Two platforms beside a crane's mast each have a 6.35 mm aluminium tread that needs support under its front and rear ends, and 60 cranes a year make that 240 supports. Measured outward from the mast-side corner of the front end, the tread's edge is 210 mm long, and two stringers, 19.05 mm wide and 38.1 mm high, run beneath it from front to rear with their centres at 16 and 100 mm, cut to butt against the support; the rear edge runs 39 mm further towards the mast. A fitter with tools may put 1,000 N on an outer corner, and a bracket on the lifting carriage passes only 6 mm in front of the right platform's front edge.

The outer corner decides this piece, because it overhangs the last stringer by 100 mm. If the bearer carried the fitter alone, it would see 1,000 N x 100 mm = 100 N m.

I use a flat bar of 12.7 x 38.1 mm, set on edge. Its section modulus is 12.7 x 38.1² / 6 = 3,070 mm³, so the stress is 33 MPa. The same bar laid flat would see 98 MPa, close to the 115 or so that 6061-T6 keeps beside a weld.

On edge it is also exactly as high as the stringers, whose ends are welded to its inner face. Its outer face lies flush with the tread's edge, so nothing reaches into the 6 mm that the passing bracket leaves.

The bar is sawn to 210 mm, the full front edge. The same length serves at the rear, so all four are alike, with no holes and no bends.

The part in CadQuery (millimetres):

```python
"""Bearer. x points outward from the middle of its length, so the mast-side corner is at x = -105; z = 0 is its underside.

PLATFORM_X and CHAIN_NOTCH are the distances of its outer and inner ends from the crane's middle.
"""

import cadquery as cq

PLATFORM_X = 435
CHAIN_NOTCH = 225
JOIST_H = 38.1
BEARER_W = 12.7

result = cq.Workplane("XY").box(
    PLATFORM_X - CHAIN_NOTCH, BEARER_W, JOIST_H, centered=(True, True, False)
)
```
